Enamelled wire must not touch the steel in the slots of a servo motor that runs from a 340 V bus. Each stator tooth needs one such lining on either flank. Seen from the shaft axis along the tooth, the flank lies 3.4 mm off the tooth's centre line and ends at the yoke's flat inner face at radius 35. The moulded caps' inner lips end at radius 21.25. Neighbouring teeth stand 30° apart, with 0.24 mm kept free in the slot's middle for a separator, a 0.18 mm sheet between the two coils. The stack is 51 mm long, and the end caps have 1.5 mm of straight side past it. The lining has to stay put while the coil is wound, and stand winding heat. A motor takes 24, which makes 120,000 a year.

Every tenth of a millimetre here is taken from the copper, so the lining is thin: aramid card 0.25 mm thick, with a self-adhesive back that holds it during winding. A moulded lining would need a thicker wall over this length.

It is cut flat on a steel-rule die and folded hot into a channel. The middle covers the flank. One flap covers the yoke face and the other closes the slot on the shoe's side. Both end 0.12 mm short of the slot's middle, so they meet the separator without overlapping the next tooth's lining.

At 54 mm long it runs 1.5 mm past the steel at each end and laps over the caps. There is no open seam between card and cap, and the way from wire to steel round the end is at least 1.5 mm.

The part in FreeCAD (millimetres):

```python
"""Slot liner. A channel that covers a tooth's flank, its yoke and its shoe as far as the separator, and laps over both caps."""

import math
import FreeCAD as App
import Part
from FreeCAD import Vector

TEETH = 12
STACK_L = 51
TOOTH_W = 6.8
YOKE_AT = 35
CAP_LIP = (19.3, 21.25)
CAP_FOOT = 1.5
LINER_T = 0.25
SEPARATOR_GAP = 0.24
TOOTH_ANGLE = 360 / TEETH
COIL_L = STACK_L + 2 * CAP_FOOT


def slope(angle):
    return math.tan(math.radians(angle))


def outline(corners):
    """A closed face through corners (x, y) or, where square, (x, y, radius)."""
    points = [Vector(corner[0], corner[1], 0) for corner in corners]
    edges = []
    last = points[-1]
    for i, (x, y, *radius) in enumerate(corners):
        corner = points[i]
        if radius:
            back = (points[i - 1] - corner).normalize() * radius[0]
            ahead = (points[(i + 1) % len(points)] - corner).normalize() * radius[0]
            middle = corner + (back + ahead) * (1 - math.sqrt(0.5))
            edges.append(Part.LineSegment(last, corner + back).toShape())
            edges.append(Part.Arc(corner + back, middle, corner + ahead).toShape())
            last = corner + ahead
        else:
            edges.append(Part.LineSegment(last, corner).toShape())
            last = corner
    return Part.Face(Part.Wire(edges))


def at_separator(x):
    """Where caps and liners end, beside the separator in the slot's middle."""
    return x, x * slope(TOOTH_ANGLE / 2) - SEPARATOR_GAP / 2 / math.cos(math.pi / TEETH)


LINER_FLAPS = at_separator(CAP_LIP[1]), at_separator(YOKE_AT - LINER_T)

(inner, inner_y), (outer, outer_y), flank = *LINER_FLAPS, TOOTH_W / 2 + LINER_T
fold = [(inner, inner_y), (inner, TOOTH_W / 2, 2 * LINER_T), (YOKE_AT, TOOTH_W / 2, 2 * LINER_T), (YOKE_AT, outer_y),
        (outer, outer_y), (outer, flank, LINER_T), (inner + LINER_T, flank, LINER_T), (inner + LINER_T, inner_y)]
liner = outline(fold).translated(Vector(0, 0, -COIL_L / 2)).extrude(Vector(0, 0, COIL_L))

result = liner
Part.show(result)
```
